Where the lead leaves a model car's steering servo, dust must stay out and tugs on the lead must not pull the seal from the case.

Heights are from the servo's underside and depths from the outer face of its end wall, in mm.

- The bottom cover's end wall is 0.85 thick, with a notch 6 wide from height 1 up to the seam at 4.4.
- The middle case closes the notch from above at the seam. Its spigot hangs behind the wall at depth 1, down to height 3; below it there is free room.
- The lead has three cores, each 1.1 across, side by side at height 2.35.
- A 0.5 sealing cord runs along the seam, in a rebate 0.39 deep that starts 0.4 from the outer face.
- It is fitted by hand, already on the lead. 10,000 a year.

Closing the case should do the sealing. The block that fills the notch is therefore 3.8 mm high for a gap of 3.4 mm, and the two case parts squeeze it by 0.4 mm. Moulded NBR takes that and seals round the cores.

The lead passes through a flat slot 0.95 mm high, which grips the 1.1 mm cores by 0.15 mm. Outside, a tapered boot follows the lead for 2 mm and eases its bend at the wall.

Inside, two wings sit under the spigot, in the free room up to height 3. They reach 1.1 mm past the notch on each side, so a tug pulls them against the back of the wall. The block's top repeats the 0.39 mm rebate, and the sealing cord runs across it without a break.

The part in build123d (millimetres):

```python
"""Grommet. Z = 0 is the servo's underside. Y = 0 is the middle of the case: the end wall's outer face is at Y = 20.5, and the lead leaves towards +Y."""

from build123d import *

case_w = 20
case_l = 41
case_r = 1.8
low_seam = 4.4
cover_wall = 0.85
spigot_play = 0.15
spigot_r = 1.2
spigot_in = cover_wall + spigot_play
running_play = 0.02
seal_w = 0.6
seal_h = 0.39
floor_t = 1
board_z = 3
notch_w = 6  # for the grommet
roof_draft = 3
core_d, core_z, grommet_out, grommet_wing, boot_w = 1.1, 2.35, 2, 1.1, 5.3  # 26 AWG lead
grommet_squeeze, lead_grip = 0.4, 0.15  # middle case and bottom cover squeeze the grommet, and it grips the lead


def level(z):
    return Plane.XY.offset(z)


def outline(inset=0, r=None):
    """The case in plan, drawn in by inset."""
    with BuildSketch(mode=Mode.PRIVATE) as plan:
        RectangleRounded(case_w - 2 * inset, case_l - 2 * inset, r or case_r - inset * (case_r - spigot_r) / spigot_in)
    return plan.sketch


def seal_rebate():
    return outline(spigot_in - seal_w)


wall_y = case_l / 2 - spigot_in
with BuildPart() as grommet:
    with Locations((0, wall_y, low_seam)):
        Box(notch_w, spigot_in, low_seam - floor_t + grommet_squeeze, align=(Align.CENTER, Align.MIN, Align.MAX))
    with Locations(*[(side * notch_w / 2, wall_y, floor_t) for side in (-1, 1)]):
        Box(2 * grommet_wing, floor_t, board_z - floor_t, align=(Align.CENTER, Align.MAX, Align.MIN))
    with BuildSketch(Plane.XZ.offset(-case_l / 2)):
        with Locations((0, core_z)):
            SlotOverall(boot_w, 2 * (core_z - floor_t) - running_play)
    extrude(amount=-grommet_out, taper=roof_draft)
    with BuildSketch(Plane.XZ.offset(-wall_y)):
        with Locations((0, core_z)):
            SlotOverall(3 * core_d, core_d - lead_grip)
    extrude(amount=-spigot_in - grommet_out, mode=Mode.SUBTRACT)
    extrude(level(low_seam) * seal_rebate(), -seal_h, mode=Mode.SUBTRACT)

result = grommet.part
```
